Warm air leaves a column of plug-in motor starters at its top, through a plate with four openings. I need the strip that covers these openings and holds the plate on the frame. One per switchboard, 200 a year.

Heights are from the floor, widths from the bay's middle, depths from the frame's front. The plate's face lies 2 in front of the frame. Its openings run from z 1946 to 1955 and reach x ±223. A header begins at z 1975, with its face 25 in front of the frame; the strip's face should be flush with it, and its ends in line with the control panels below, which are 548 wide.

Two screws hold strip and plate. They sit at x ±240, z 1962, and have a shoulder 8 across and 25 long, which seats on the frame, and a head 12 across.

Free area: 15 cm² or more. Protection is IP31, so no 2.5 mm wire may enter.

The strip has to bridge 23 mm between the plate and the header's face, and hold the plate. A shallow box does this: a face of 548 x 31 with all four edges bent back by 23, so that their rims keep the plate on the frame. It lies between z 1943 and 1974, over the openings and 1 mm below the header.

It is laser cut and bent from 1.5 mm DC01, then powder coated. The long edges are 23 deep but only 28 apart inside, so they need a gooseneck punch.

The outlet is two staggered rows of slots, 25 x 2.5, with 15 and 14 in a row: 29 x 62.5 = 1,810 mm², or 18 cm². They extend to x ±222.5, as far as the openings behind.

The screw holes are 8.5, so the shoulders pass through and seat on the frame. The screws' tightening force then goes into the frame and can't dent the hollow face, while the 12 mm heads still cover the holes.

CAD program (build123d, mm):

```python
"""Top vent strip. The origin is the middle of its face, 1958.5 above the floor and 25 in front of the frame; y points to the rear."""

import math
from build123d import *

THICK, THIN = 2, 1.5  # sheet; the inside radius of a bend is one thickness
SHOULDER_CLEAR = 8.5
DRAFT = 1
HEADER_Z = 1975
FRONT = 25
DOOR_LOW, DOOR_HIGH = 25, HEADER_Z
SLOT = (25, 2.5)
SLOT_PITCH = (30, 7)
FASCIA = (548, 146)
VENT_Z = {"low": (DOOR_LOW, 68), "top": (1943, DOOR_HIGH - 1)}
VENT_SCREW_X, VENT_SCREW_Z = 240, {"low": 35.5, "top": 1962}
ACROSS = {"x": "yz", "y": "xz", "z": "xy"}  # the two coordinates of a sketch that lies square to each axis
CENTRE = ((0, 0),)


def sketch_plane(axis, at):
    return {"x": Plane.YZ.offset(at), "y": Plane.XZ.offset(-at), "z": Plane.XY.offset(at)}[axis]


def figure(axis, at, size, spots=CENTRE, r=0):
    """A sketch of circles (a diameter), rectangles (a pair) or polygons (a list), with corners of radius r."""
    with BuildSketch(sketch_plane(axis, at)) as sketch:
        with Locations(*spots):
            if isinstance(size, list):
                Polygon(*size, align=None)
            elif not isinstance(size, tuple):
                Circle(size / 2)
            elif r == min(size) / 2:
                SlotOverall(max(size), min(size), rotation=90 * (size[1] > size[0]))
            elif r:
                RectangleRounded(*size, r)
            else:
                Rectangle(*size)
        if r and isinstance(size, list):
            fillet(sketch.vertices(), r)
    return sketch.sketch


def raised(sketch, axis, span, mode=Mode.ADD, draft=0, r=0):
    """Extrudes a sketch along the axis over the span. With draft (degrees) it narrows toward the span's end."""
    way = Vector(*[(a == axis) * (span[1] - span[0]) for a in "xyz"])
    solids = [Solid.extrude(face, way) for face in sketch.faces()]
    if draft:
        root = Plane(sketch.faces()[0].center(), z_dir=way)
        solids = [solid.draft(solid.faces().sort_by(Axis(root.origin, way))[1:-1], root, draft) for solid in solids]
    if r:
        solids = [solid.fillet(r, [edge for edge in solid.edges() if abs((edge % 0).dot(way.normalized())) > 0.5]) for solid in solids]
    add(solids, mode=mode)


def pad(axis, span, size, spots=CENTRE, r=0, draft=0, mode=Mode.ADD):
    """Walls with a mould's draft keep their corner radius from end to end."""
    after = r if 0 < abs(draft) <= 2 * DRAFT and isinstance(size, tuple) and r < min(size) / 2 else 0
    raised(figure(axis, span[0], size, spots, r - after), axis, span, mode, draft, after)


def cut(axis, span, size, spots=CENTRE, r=0, draft=0):
    pad(axis, span, size, spots, r, draft, Mode.SUBTRACT)


def block(x, y, z, mode=Mode.ADD):
    with Locations((min(x), min(y), min(z))):
        Box(*(abs(b - a) for a, b in (x, y, z)), align=Align.MIN, mode=mode)


def both(size, middle=0):
    return middle - size / 2, middle + size / 2


def row(count, pitch, middle=0):
    return [middle + (k - (count - 1) / 2) * pitch for k in range(count)]


def grid(us, vs):
    return [(u, v) for u in us for v in vs]


def folded(axis, span, line, t, inside=None):
    """Sheet or bar of thickness t that follows the middle line. The inside radius of its bends is t unless given, in heavy bar 1.5 t."""
    radius = (inside or (t if t < 6 else 1.5 * t)) + t / 2  # of the middle line
    points = [Vector(*p) for p in line]
    ways = [(b - a).normalized() for a, b in zip(points, points[1:])]
    lefts = [Vector(-w.Y, w.X) for w in ways]
    with BuildSketch(sketch_plane(axis, span[0])) as sketch:
        with BuildLine():
            for side in (t / 2, -t / 2):
                last = points[0] + lefts[0] * side
                for corner, a, b, left_a, left_b in zip(points[1:], ways, ways[1:], lefts, lefts[1:]):
                    setback = radius * math.tan(math.radians(a.get_angle(b)) / 2)
                    start, end = corner - a * setback + left_a * side, corner + b * setback + left_b * side
                    Line(last, start)
                    TangentArc(start, end, tangent=a)
                    last = end
                Line(last, points[-1] + lefts[-1] * side)
            for k in (0, -1):
                Line(points[k] + lefts[k] * t / 2, points[k] - lefts[k] * t / 2)
        make_face()
    raised(sketch.sketch, axis, span)


def tray(axis, span, u, v, t, without=()):
    """A folded tray, u by v outside, with its outer face at span[0] and the flanges' edges at span[1].
    without: the sides that have no flange, such as "+y". Corners are relieved, and closed to a gap of 0.3."""
    way = math.copysign(1, span[1] - span[0])
    floor, sizes = span[0] + way * t / 2, dict(zip(ACROSS[axis], (u, v)))

    def inset(name, by):
        return [edge + inward * by * (sign + name not in without) for edge, inward, sign in zip(sizes[name], (1, -1), "-+")]

    for across, along in (ACROSS[axis], ACROSS[axis][::-1]):
        low, high = inset(across, t / 2)
        flanges = [at for at, sign in zip((low, high), "-+") if sign + across not in without]
        line = [(low, span[1])] * (low in flanges) + [(low, floor), (high, floor)] + [(high, span[1])] * (high in flanges)
        folded(along, inset(along, 2 * t), [p if ACROSS[along][0] == across else p[::-1] for p in line], t)
        for at in flanges:
            block(**{across: both(t, at), along: inset(along, t + 0.2), axis: (span[0] + 2 * way * t, span[1])})


def grille(t, columns, rows, middle=0):
    """A field of staggered slots in a front sheet whose face is y = 0."""
    spots = [(u, v) for k, v in enumerate(row(rows, SLOT_PITCH[1], middle)) for u in row(columns - k % 2, SLOT_PITCH[0])]
    field = figure("y", 0, (columns * SLOT_PITCH[0], rows * SLOT_PITCH[1]), [(0, middle)])
    raised(field, "y", (0, t), Mode.SUBTRACT)
    raised(Face(field.wire(), figure("y", 0, SLOT, spots).wires()), "y", (0, t))


end = "top"
rows = 2

low, high = VENT_Z[end]
with BuildPart() as part:
    tray("y", (0, FRONT - THICK), both(FASCIA[0]), both(high - low), THIN)
    grille(THIN, 15, rows)
    cut("y", (0, THIN), SHOULDER_CLEAR, grid(both(2 * VENT_SCREW_X), [VENT_SCREW_Z[end] - (low + high) / 2]))

result = part.part
```
